The servo that pans a belly camera hangs from this level part, shaft down, between two arm plates, 2.4 mm thick and 36 mm apart inside. With the pan axis as datum and x rearward, the servo case is 23 × 12.2 mm and runs from x = −17.3 to 5.7; its ears lie against the underside, with 2 mm tapping screws at x = −19.8 and 8.2. Each arm plate has M2 clearance holes at x = −15.9 and 4.3, with a slot of 3.0 × 2.6 mm at 4.6 mm to each side of both. Moving leads rise about 13 mm behind the axis. The head below pulls with 1.1 N in a 3 g manoeuvre, and the airstream pushes it with 1.2 N, 57 mm lower down. The servo must come out downward for repair. 300 a year, under constant vibration.

Drag on the head tips the servo with 1.2 × 0.057 = 0.068 N m, and ear screws 28 mm apart turn this into 2.4 N each. With the head's whole pull of 1.1 N on one of them as well, it holds 3.5 N. That is little enough for tapping screws in a single 2.4 mm thickness of ABS, so the deck is one laser-cut plate with two drilled 1.5 mm pilot holes.

The window is 23.5 × 12.7 mm, 0.25 mm clear all round. The case goes up through it from below while the ears stay underneath, so the servo comes out the same way.

Four tabs on each side carry the load into the arm plates. A T-slot with an M2 lock nut sits between each pair, because the sheet's edge is too thin to thread. The T-slots end 5.3 mm from the window.

The deck runs from 23 mm ahead of the axis to 12 mm behind it. That encloses all the tabs and stops short of the moving leads.

The part in CadQuery (millimetres):

```python
"""Pan deck."""

import cadquery as cq

SHEET = 2.4  # 3/32 inch haircell ABS
TAB = 2.8
TAB_PITCH = 9.2
TAB_LEAD = 0.3  # chamfer on a tab's tip
M2_PITCH = 0.4
M2_CLEAR = 2.2
FRAME_SCREW = 8  # length
NUT_FLATS = 4
LOCK_NUT_HEIGHT = 2.8  # M2 nylon-insert nut of the DIN 985 pattern
NUT_SEAT = FRAME_SCREW - SHEET - LOCK_NUT_HEIGHT - 2 * M2_PITCH  # from the plate's edge to the nut, so that two threads pass its ring
NUT_SLOT = NUT_FLATS - 0.1  # the nut is pushed in corner first, and the slot holds it by its flats
SERVO_LENGTH, SERVO_WIDTH = 23, 12.2
SERVO_AXIS = 5.7  # from the end where the lead leaves
SERVO_MID = SERVO_AXIS - SERVO_LENGTH / 2
EAR_PITCH = 28
EAR_X = (SERVO_MID - EAR_PITCH / 2, SERVO_MID + EAR_PITCH / 2)
WINDOW_PLAY = 0.5
PILOT = 1.5
ARM_HALF = 18  # from the pan axis to the inner faces of the arm plates
DECK_SCREWS = (-15.9, 4.3)  # from the pan axis
DECK_ENDS = (-23, 12)


def t_slots(plate, half, screws):
    """Cut the room for a frame screw and its lock nut at each screw, in from the edges at y = -half and half."""
    screw_room = FRAME_SCREW - SHEET + 0.7
    nut_room = LOCK_NUT_HEIGHT + 0.25
    screw_y = half - screw_room / 2
    nut_y = half - NUT_SEAT - nut_room / 2
    return (
        plate
        .pushPoints([(x, side * screw_y) for x in screws for side in (-1, 1)])
        .rect(M2_CLEAR, screw_room)
        .cutThruAll()
        .pushPoints([(x, side * nut_y) for x in screws for side in (-1, 1)])
        .rect(NUT_SLOT, nut_room)
        .cutThruAll()
    )


def cross_plate(x0, x1, half, screws):
    """A plate between two side plates at y = -half and half, with two tabs and a T-slot at each screw."""
    tabs = [(x + side * TAB_PITCH / 2, 0) for x in screws for side in (-1, 1)]
    plate = (
        cq.Workplane("XY")
        .center((x0 + x1) / 2, 0)
        .rect(x1 - x0, 2 * half)
        .extrude(SHEET)
    )
    bars = cq.Workplane("XY").pushPoints(tabs).rect(TAB, 2 * (half + SHEET)).extrude(SHEET)
    plate = plate.union(bars).edges("|Z").edges("<Y or >Y").chamfer(TAB_LEAD)
    return t_slots(cq.Workplane("XY").newObject([plate.val()]), half, screws)


result = (
    cross_plate(*DECK_ENDS, ARM_HALF, DECK_SCREWS)
    # The window for a 23 x 12.2 micro servo
    .pushPoints([(SERVO_MID, 0)])
    .rect(SERVO_LENGTH + WINDOW_PLAY, SERVO_WIDTH + WINDOW_PLAY)
    .cutThruAll()
    .pushPoints([(x, 0) for x in EAR_X])
    .circle(PILOT / 2)
    .cutThruAll()
)
```
